Please design the bearing that hangs one end of a brush under a pool cleaner.

Datum: the brush's axis, at the plane 142.6 from the cleaner's middle; z runs outward, y up.
- The flat roof it hangs from is at y 32. It has pilots for 3.5 mm thread-forming screws, driven from below, at 21 to either side of the axis and z 1.4.
- The tunnel's end wall is at z 6.4.
- The brush's acetal journal is 8 across, from z −0.3 to 5.7. Its 20 mm flange ends at z −0.3 and may run against this part.
- The fins' tips sweep a radius of 29.9 but stop at z −4.8.

A jammed brush can push with 107 N fore or aft. It turns at 87 rpm in gritty pool water without grease. The owner should be able to change a brush. 80,000 a year.

The bearing has 6.4 mm of room between brush and wall, so it is a thin hanger, 5.8 long, leaving 0.6 to the wall. Acetal serves as bearing and bracket in one moulding.

The bore is 8.3, which gives the journal 0.3 mm for water and grit. The eye round it has a 2.4 mm wall.

A 2.4 mm web widens upward, from about 19 at the eye to about 27 at the flange, as the bending grows with the distance from the axis. There 107 N × 29 mm over 2.4 × 27² / 6 gives about 11 MPa.

The flange is 3 thick and 52 wide. It reaches 2 mm inward past the datum to support the screw heads, and stays clear of the fins. The screws sit in slots open toward the brush, so the mould forms them without slides. Two screws free this end of the brush.

The part in CadQuery (millimetres):

```python
"""Brush bushing. It hangs from the tunnel's roof; y is up."""

import cadquery as cq

WALL = 3
THIN = 2.4
CLEAR = 3.9
TUNNEL_TOP = 60
BRUSH_Z = 28
JOURNAL_D = 8
BUSHING_SCREW = 1.4
BUSHING_SPAN = 21
SIDES = (-1, 1)
FRONT = "XZ"  # its z points down, its y outward


def screw_notches(places, way, y0, y1):
    """Slots for screws or pegs at (x, z) through a flange that lies along the pull z; they open that way."""
    return (
        cq.Workplane(FRONT, origin=(0, y1 + 1, 0))
        .pushPoints([(x, z + way * 10) for x, z in places])
        .slot2D(20 + CLEAR, CLEAR, 90)
        .extrude(y1 - y0 + 2)
    )


roof, bore, length = TUNNEL_TOP - BRUSH_Z, JOURNAL_D + 0.3, 5.8
r = bore / 2 + THIN

web = (
    cq.Workplane("XY", origin=(0, 0, length - THIN))
    .polyline([(r + 1.5, -r - 1.5), (14, roof - 1), (-14, roof - 1), (-r - 1.5, -r - 1.5)])
    .close()
    .extrude(THIN)
    .edges("|Z")
    .edges("<Y")
    .fillet(r + 0.5)
)
boss = cq.Workplane("XY").circle(r).extrude(length)
flange = (
    cq.Workplane("XY")
    .box(2 * BUSHING_SPAN + 10, WALL, length + 2, centered=(True, False, False))
    .translate((0, roof - WALL, -2))
)

result = (
    web.union(boss)
    .union(flange)
    .cut(cq.Workplane("XY").circle(bore / 2).extrude(length))
    .cut(screw_notches([(s * BUSHING_SPAN, BUSHING_SCREW) for s in SIDES], -1, roof - WALL, roof))
)
```
